- Ties the top of a thin guiding fence to the wall behind it, so that the fence doesn't flutter on a feeder bowl that shakes at 88 Hz.
- Datum: the bowl's axis, heights above the bench, angles anticlockwise from above.
- Fence: 2 mm sheet, 31 mm high, leaning 14° outward. It is welded along its foot, and on its inner side to the sloping plate that the caps run down, which meets it at about height 348 near the free end. Its top is free. It runs from 257.5° to 278°. Its outer top corner is at radius 251.4, height 356.5.
- Wall: inner face at radius 266, top edge at about height 361.
- The tie belongs near the fence's free end, at 276.5°.
- Both ends can be reached from above.
- Caps run along the fence's inner side, which must stay clear.
- Dry indoor use. 200 a year.

The gap to span is only 14.5 mm, so a plain block does the work and there is nothing to gain from a bent strap. I cut it by laser from 5 mm stainless 304, 15 mm wide, with straight ends. Over that width the curve of fence and wall departs from straight by about 0.1 mm, which the weld fills.

The thickness comes from the fence's top corner. With the block's upper face at height 359, the corner meets its end halfway up, with 2.5 mm of metal above and below for the weld. The upper face also stays about 2 mm under the wall's edge, so nothing projects there. The block ends at the fence's outer side and leaves the running side free. It is painted after welding.

The model, in CadQuery:

```python
"""Fence bridge. Ties the top of the apron fence to the pan wall.

x is the radius from the bowl's axis, at 276.5 degrees; z = 0 is the upper face, 359 above the bench.
"""

import math
import cadquery as cq

SHEET_T = 2
PAN_R = 266
APRON_FENCE_R = 242
APRON_FENCE_H = 31
APRON_FENCE_LEAN = 14
BRIDGE_W = 15
BRIDGE_T = 5


def sin(angle):
    return math.sin(math.radians(angle))


def cos(angle):
    return math.cos(math.radians(angle))


inner = APRON_FENCE_R + APRON_FENCE_H * sin(APRON_FENCE_LEAN) + SHEET_T * cos(APRON_FENCE_LEAN)
outer = math.sqrt(PAN_R ** 2 - (BRIDGE_W / 2) ** 2)

result = (
    cq.Workplane("XY", origin=(inner, 0, -BRIDGE_T))
    .box(outer - inner, BRIDGE_W, BRIDGE_T, centered=(False, True, False))
)
```
